- Purpose: hold a power socket on a drone's deck while a pack's plug is pushed in and pulled out several times a day.
- Datum: the deck's top, at the canopy's inner face. Distances run inboard.
- Socket: its body is 21 mm wide and 11 mm high and lies on the deck. It runs from 3 mm outside the canopy's face to 24 mm inboard. Its flange, 36 mm wide, 11 mm high and 3 mm thick, is centred 6.5 mm inboard.
- Deck: 3 mm aluminium, may be drilled, reached from below.
- Room: beside the socket another bracket limits the half width to 22 mm as far as 10 mm inboard, narrowing to 18 mm at 19 mm inboard.
- Load: 100 N either way along the plug.
- Must not conduct.
- 400 a year.

The socket already has a flange, so the plug's force should go into that and not into friction on the body. The holder is a bridge that drops over the socket from above. A 3.4 mm slot takes the flange, and a 21.4 x 11.2 mm passage takes the body, with 2.8 mm of roof over it.

Pushing in loads the 10.8 mm behind the slot. Pulling out loads the 1.8 mm lip in front. Each side of the lip takes 50 N, about 3.75 mm from its end wall. If only that wall held it, the bending stress would be about 31 MPa. PA12 stands some 45, and the roof helps.

The front is 41 mm wide for the flange. Behind it the holder narrows to 35 mm, because it would otherwise hit the bracket beside it. Two tapping screws come up through the deck into 2.3 mm holes, 28 mm apart.

PA12 insulates, and 400 a year wouldn't pay for a mould, so it is printed from nylon powder.

CAD program (FreeCAD, mm):

```python
"""Socket holder. A bridge over the socket, with a slot that takes its flange and so the plug's push and pull"""

import FreeCAD as App
import Part
from FreeCAD import Vector

HOLDER_W, HOLDER_T, HOLDER_H, HOLDER_SCREW, HOLDER_BACK, HOLDER_WALL, HOLDER_PLAY = 35, 9, 14, 14, 14.5, 2, 0.2
XT90_W = 21
XT90_H = 11
XT90_EARS = 36
XT90_EAR_T = 3
XT90_EAR_BACK = 6.5
BOTH = (1, -1)


def box(x, length, width, height):
    """A box centred on (x, 0), standing on z = 0"""
    return Part.makeBox(length, width, height, Vector(x - length / 2, -width / 2, 0))


def rounded_box(x, length, width, height, radius):
    """The same box with its upright edges rounded"""
    s = box(x, length, width, height)
    upright = [e for e in s.Edges if abs(e.CenterOfMass.z - height / 2) < 1e-3]
    return s.makeFillet(radius, upright)


high = XT90_H + HOLDER_PLAY
holder = rounded_box(-HOLDER_BACK + 1, HOLDER_T + 2, HOLDER_W, HOLDER_H, 1)
holder = holder.fuse(
    rounded_box(-XT90_EAR_BACK, XT90_EAR_T + 2 * HOLDER_WALL, XT90_EARS + 2 * HOLDER_WALL + 1, HOLDER_H, 1)
).removeSplitter()
holder = holder.cut(box(0, 4 * HOLDER_BACK, XT90_W + 2 * HOLDER_PLAY, high))
holder = holder.cut(box(-XT90_EAR_BACK, XT90_EAR_T + 2 * HOLDER_PLAY, XT90_EARS + 2 * HOLDER_PLAY, high))
for s in BOTH:
    holder = holder.cut(Part.makeCylinder(2.3 / 2, HOLDER_H, Vector(-HOLDER_BACK, s * HOLDER_SCREW, 0)))

result = holder.removeSplitter()
Part.show(result)
```
